Front half of a small robot's forearm cover. Origin on the elbow axis; x sideways, y back, z up the straight arm, in mm.

- A metal link runs down inside, its front face at y 0 below z −52 and at y −2 above. Two 2.2 mm tapping screws come through it from behind at x 0, z −58 and −106, and stand out 5.5.
- At the elbow the link reaches out to x 26.5, and 11 forward.
- The upper arm ends in a drum between the forearm's sides: radius 24.6, x ±22.4. Above the drum the arm widens, to x ±22.9 at 26 up.
- The elbow folds 131°. The upper arm's front then comes down on this cover; it lies 15 ahead of its own axis at the elbow, 19 at 40 above, and 26 from 70 up.
- The rear half meets it near y 0; a fist 32.6 wide follows at z −127.
- It fits either arm. Expect knocks; 1600 a year.

The fold shapes this piece. At 131° the upper arm would cut into a plain sleeve, so I scoop the front along the upper arm's profile with a little to spare, and let the 1.8 mm wall follow the scoop. A disc of 29 mm radius round the elbow stays, as two cheeks that hide the joint.

The cheeks' outsides stand at x ±29.7, which leaves about 1 mm between wall and link. Between them the shell is open at x ±23.5, 1.1 mm clear of the drum on each side, down to z −29. From there it tapers to 33 mm wide at the wrist, to match the fist.

Two tight places set these edges. Just above its drum the upper arm reaches x ±22.9, so rims at ±23 would clear it by only 0.1 mm and rub; at ±23.5 they clear it by 0.6 mm. The rear half's rims pass the same place, so its designer is asked to open that half to ±23.5 too, before the moulds are cut. And at z −27 the inner edge of the scoop's wall, left sharp, would stand only 0.1 mm in front of the link, and this half might not seat on its posts. I cut that edge back by 0.5 mm, to y −2.6, which leaves 0.6 mm.

Two 4.4 mm posts end on the link's front face. Their 1.75 mm pilot holes are 7 mm deep, so the screws clamp the link between both halves. It is PC-ABS, moulded and painted; it pulls straight forward, and its flanks lean 2.5° at the seam.

The model, in build123d:

```python
"""Forearm shell front."""

import math
from bisect import bisect
from itertools import accumulate
from types import SimpleNamespace
from build123d import *

DRAFT = 0.6  # of a moulding's rims, posts, windows and bores


def rise(angle, run=1.0):
    return run * math.tan(math.radians(angle))


TAPPING_D = 2.2
X, Y, Z = Vector(1, 0, 0), Vector(0, 1, 0), Vector(0, 0, 1)
PLANES = {"x": (Plane.YZ, X), "y": (Plane.XZ, Y), "z": (Plane.XY, Z)}
WRIST = 127


def facing(point, way):
    """A place whose z points that way."""
    return Plane(Vector(point), z_dir=Vector(way)).location


def leaning(way, toward, angle):
    return way * math.cos(math.radians(angle)) + toward * math.sin(math.radians(angle))


def cornered(*corners):
    """A polygon of (u, v) corners; a third number rounds that corner."""
    clockwise = sum((b[0] - a[0]) * (b[1] + a[1]) for a, b in zip(corners, corners[1:] + corners[:1])) > 0
    face = Face(Wire.make_polygon([Vector(c[0], c[1]) for c in corners[::-1 if clockwise else 1]]))
    for u, v, radius in (c for c in corners if len(c) > 2):
        face = face.fillet_2d(radius, [face.vertices().sort_by_distance((u, v, 0))[0]])
    return face


def disc(u, v, radius):
    return Face(Wire.make_circle(radius, Plane((u, v, 0))))


def patch(u0, u1, v0, v1, radius=0.0):
    return cornered(*[(u, v, radius) if radius else (u, v) for u, v in ((u0, v0), (u1, v0), (u1, v1), (u0, v1))])


def prism(face, axis, a, b):
    """The face drawn out from a to b: along "x" it is given in (y, z), along "y" in (x, z), along "z" in (x, y)."""
    plane, way = PLANES[axis]
    return Solid.extrude(Pos(way * a) * (plane * face.face()), way * (b - a))


LUG = 6  # a frame's thickness where two half shells are screwed together through it
FOREARM_SCREWS = [(0, z) for z in (-58, -106)]
FOREARM_Y = (0, LUG)
WALL = 1.8
SEAM = 0.3
SKIN_DRAFT, END_DRAFT = 2.5, 1  # of the skin at a seam, and of a closed end; flanks that would be parallel lean so
SHUT_OFF, OVERHANG = 3.5, 7  # the core goes on past an open end, and leans there
PAST = 0.4  # a half body starts this far beyond its seam
FAR, DEEP = 400, 60
ALL = (-FAR, FAR)
FRONT, WHOLE, BACK = -1, 0, 1
BOSS_D = 4.4
HEAD_POST_D = 7.2
HEAD_HOLE = 4.8
PILOT_HOLE = 1.75
WIDE = {2: 2.4, 2.2: 2.7, 2.5: 2.9}  # clearance holes in plastics, ISO 273 medium
BOSS_TAPER = 10
SHELL_SCREW = 13
SHELL_BITE = 5.5


def section(side, z, x0, x1, y0, y1, n_front, n_back, n_corner, lean=0.0):
    """A whole section, or its front or back half, whose flanks lean in from the seam."""
    root, deep = ((y0 + y1) / 2, (y1 - y0) / 2) if side == WHOLE else (y1 if side == FRONT else y0, y1 - y0)
    points = []
    for k in range(32) if side == WHOLE else range(-8, 9):
        s, c = math.sin(k * math.pi / 16), math.cos(k * math.pi / 16)
        n = n_front if c < 0 and side == WHOLE else n_back if s > 0 else n_corner
        reach = (abs(s) ** n + abs(c) ** n) ** (-1 / n)
        out = abs(side) * deep * c * reach
        half = (x1 - x0) / 2 - rise(SKIN_DRAFT, out) * (1 - c * reach)
        points.append(Vector((x0 + x1) / 2 + half * s * reach, root + (side or 1) * deep * c * reach, z + lean * out))
    if side == WHOLE:
        return Wire([Edge.make_spline(points, periodic=True, parameters=list(range(33)))])
    return Wire([Edge.make_spline(points, parameters=list(range(17))), Edge.make_line(points[-1], points[0])])


def between(a, b, z):
    """The row at z, on the straight line through two others."""
    return [u + (v - u) * (z - a[0]) / (b[0] - a[0]) for u, v in zip(a, b)]


def rounded(side, row, next_row, depth, kx, ky):
    out = []
    for f in (0.1, 0.25, 0.4, 0.55, 0.7, 0.82, 0.92, 0.98, 1):
        z, x0, x1, y0, y1, *rest = between(row, next_row, row[0] + depth * (1 - math.sqrt((1 - f * f) / 0.99)))
        fx, fy, middle, root = kx + (1 - kx) * f, ky + (1 - ky) * f, (x0 + x1) / 2, (y1, (y0 + y1) / 2, y0)[side + 1]
        out.append([z, *(middle + (x - middle) * fx for x in (x0, x1)), *(root + (y - root) * fy for y in (y0, y1)), *rest[:-1], math.copysign(rise(SHUT_OFF, 1 - f), depth)])
    return out


def even(rows):
    """Rows at even steps, on curves that follow the given ones and never overshoot them."""
    steps = [math.hypot(b[0] - a[0], max(abs(v - u) for u, v in zip(a[1:5], b[1:5]))) for a, b in zip(rows, rows[1:])]
    rates = [[(v - u) / h for u, v in zip(a, b)] for a, b, h in zip(rows, rows[1:], steps)]
    slopes = [rates[0], *([2 * p * q / (p + q) if p * q > 0 else 0 for p, q in zip(a, b)] for a, b in zip(rates, rates[1:])), rates[-1]]
    run, count, out = [0, *accumulate(steps)], min(max(round(sum(steps) / 5), 26), 60), []
    for i in range(count):
        s = i * run[-1] / (count - 1)
        k = min(bisect(run, s) - 1, len(steps) - 1)
        t, h = (s - run[k]) / steps[k], steps[k]
        out.append([(1 + 2 * t) * (1 - t) ** 2 * a + t * (1 - t) ** 2 * h * p + t * t * (3 - 2 * t) * b + t * t * (t - 1) * h * q for a, b, p, q in zip(rows[k], rows[k + 1], slopes[k], slopes[k + 1])])
    return [out[0], *([(a + 4 * b + c) / 6 for a, b, c in zip(*three)] for three in zip(out, out[1:], out[2:])), out[-1]]


def full_row(side, z, x, y0, y1, n):
    front, back, *corner = n if isinstance(n, tuple) else (n, n)
    own = front if side == FRONT else back
    return [z, *(x if isinstance(x, tuple) else (-x, x)), y0, y1, front, own, *(corner or [own]), 0.0]


def body(rows, side, wall=0.0, start=None, end=None, seam=0.0, at=Plane.XY):
    """The solid through the rows or, with a wall, the room in it. An end that is None stays open; "flat" closes it square.
    A half body is widest at y = seam or, where that is None, at each row's own edge."""
    rows = [full_row(side, *row) for row in rows]
    near = [(rows[max(k - 1, 0)], rows[min(k + 1, len(rows) - 1)]) for k in range(len(rows))]
    inward = lambda k, i: (1 if i % 2 else -1) * wall * math.hypot(1, (near[k][1][i] - near[k][0][i]) / (near[k][1][0] - near[k][0][0]))
    root = {FRONT: 4, BACK: 3}.get(side)
    place = lambda k, i: rows[k][i] + inward(k, i) if i != root else (rows[k][i] if seam is None else seam) - side * PAST * (2 if wall else 1)
    rows = [[row[0], *(place(k, i) for i in range(1, 5)), *row[5:]] for k, row in enumerate(rows)]
    for way, how in ((1, start), (-1, end)):
        first, second, *rest = rows[::way]
        if how:
            ends = [[first[0] + way * wall, *between(first, second, first[0] + way * wall * (how == "flat"))[1:-1], way * rise(END_DRAFT)]]
        else:
            ends = [[*between(first, second, first[0] - way * OVERHANG)[:-1], way * rise(SHUT_OFF)]] * bool(wall) + [[*first[:-1], way * rise(DRAFT)]]
        if isinstance(how, tuple):
            ends = rounded(side, ends[0], second, way * (how[0] - wall), *how[1:])
        rows = [*ends, second, *rest][::way]
    return Solid.make_loft([at * section(side, *row) for row in even(rows)])


def peg(at, d, z0, z1, angle=0.0):
    """Along at's z, and d across at z0; it widens by the angle toward z1."""
    base, length = Plane((0, 0, z0), z_dir=Z * (z1 - z0)), abs(z1 - z0)
    return at * (Solid.make_cone(d / 2, d / 2 + rise(angle, length), length, base) if angle else Solid.make_cylinder(d / 2, length, base))


def tapered(face, axis, a, b, angle=DRAFT):
    """A prism that has the face's size at a, and widens by the angle toward b."""
    solid, way = prism(face, axis, a, b), PLANES[axis][1]
    return solid.draft([f for f in solid.faces() if abs(f.normal_at().dot(way)) < 0.5], Plane(way * a, z_dir=way * (a - b)), angle)


def side_boss(at, d, x, high, less=0.0):
    """A low round boss along at's z, standing high over the skin at x; with less, the room in it."""
    boss = peg(at, d - 2 * less, x + high - less, x - 4 * WALL, BOSS_TAPER)
    return boss.fillet(high, [max(boss.edges().filter_by(GeomType.CIRCLE), key=lambda e: (e.arc_center - at.position).length)])


def joint_bosses(side, size, x, z=0.0, less=0.0):
    """One on each side of a joint; they lean with the skin."""
    return [side_boss(facing((0, 0, z), leaning(s * X, side * Y, END_DRAFT)), size[0], x, size[1], less) for s in (-1, 1)]


def block(x, y, z):
    return Solid.make_box(x[1] - x[0], y[1] - y[0], z[1] - z[0], Plane((x[0], y[0], z[0])))


def beyond(side, y):
    """All that lies past the rim of a front or back shell."""
    return block(ALL, sorted((y, -side * FAR)), ALL)


def clamping(side, spots, y0, y1, bite=SHELL_BITE):
    """A half shell's posts, core pins and recesses for tapping screws from behind, which clamp a frame's lug from y0 to y1 between both halves."""
    head, places = y0 + SHELL_SCREW - bite, [facing((x, 0, z), Y) for x, z in spots]
    if side == FRONT:
        return [peg(at, BOSS_D, y0, -DEEP, DRAFT) for at in places], [peg(at, PILOT_HOLE, y0 + 0.2, y0 - bite - 1.5) for at in places], []
    return standing([at * Pos(0, 0, y1) for at in places], head - y1, WIDE[TAPPING_D])


def standing(places, seat_t, hole, head=HEAD_HOLE):
    """The same for screws that hold a shell down on a frame's face."""
    return ([peg(at, head + HEAD_POST_D - HEAD_HOLE, 0, DEEP, DRAFT) for at in places], [peg(at, hole, -0.2, seat_t) for at in places], [peg(at, head, seat_t, DEEP, DRAFT) for at in places])


def skin(pull, outside, room, parted, posts=(), pins=(), cuts=(), openings=(), slides=()):
    """A shell as its mould sees it. The cavity leaves along the pull and forms the outside, with its cuts. The core stands on what is parted off,
    and forms the room with its posts and pins, and the openings that face it. Each slide is the steel that it takes up, and its way out."""
    with BuildPart() as shape:
        add(outside, clean=False)
        add(parted, clean=False, mode=Mode.SUBTRACT)
        if cuts:
            add(cuts, clean=False, mode=Mode.SUBTRACT)
    with BuildPart() as core:
        add(room, clean=False)
        if posts:
            add(posts, clean=False, mode=Mode.SUBTRACT)
        if pins:
            add(pins, clean=False)
    return SimpleNamespace(pull=pull, outside=shape.part, room=core.part, parted=parted, openings=list(openings), slides=list(slides))


ELBOW_GAP = 23.5  # half the opening between the cheeks: 0.6 clear of the upper arm just above its drum
ELBOW_FOLD = 131
FOREARM_ROWS = [(-WRIST, 16.5, -16, 18, 2.3), (-96, 19, -18, 20, 2.5), (-64, 21.5, -20.5, 22, 2.7), (-46, 24, -22, 23.5, 3.1), (-29, 29, -24.5, 25, 4), (-10, 29.7, -25.5, 25.5, 4.7), (25.5, 29.7, -25.5, 25.5, 4.7)]
FOREARM_END = (25.5, 0.86, 0)
FOREARM_SEAM = {FRONT: 0, BACK: SEAM}
ELBOW_BOSS = (22, 1.3)
CROOK = ((17.3, 0), (17.3, 26), (20, 40), (27, 57), (27, FAR))  # the upper arm's front and a little more, from the elbow's axis
CHEEK_R, FOREARM_MOUTH = 29, {FRONT: -29, BACK: -13}  # the forearm is open between its cheeks, down to these heights
SCOOP_EDGE = -2.6  # the scoop's wall reaches back to this y, 0.6 in front of the link


def forearm_skin(side):
    """Its front is scooped out for the folded upper arm."""
    folded = lambda more: Rot(0, 0, ELBOW_FOLD) * cornered(*((-off - more, up) for off, up in CROOK), (DEEP, FAR), (DEEP, 0))
    scoop = lambda more: [prism(folded(more) - disc(0, 0, CHEEK_R - more) - patch(SCOOP_EDGE, DEEP, -DEEP, 0), "x", -FAR, FAR)] * (side == FRONT)
    shapes = lambda wall: [body(FOREARM_ROWS, side, wall, None, FOREARM_END).cut(*scoop(wall)), *joint_bosses(side, ELBOW_BOSS, FOREARM_ROWS[-1][1], less=wall)]
    posts, pins, cuts = clamping(side, FOREARM_SCREWS, *FOREARM_Y)
    cuts.append(tapered(patch(-ELBOW_GAP, ELBOW_GAP, FOREARM_MOUTH[side], DEEP, 2), "y", -side, side * DEEP))
    return skin(side * Y, shapes(0), shapes(WALL), beyond(side, FOREARM_SEAM[side]), posts, pins, cuts)


side = FRONT
shell = forearm_skin(side)

with BuildPart() as piece:
    add(shell.outside, clean=False)
    for steel in (shell.room, *shell.openings):
        add(steel, clean=False, mode=Mode.SUBTRACT)

result = piece.part
```
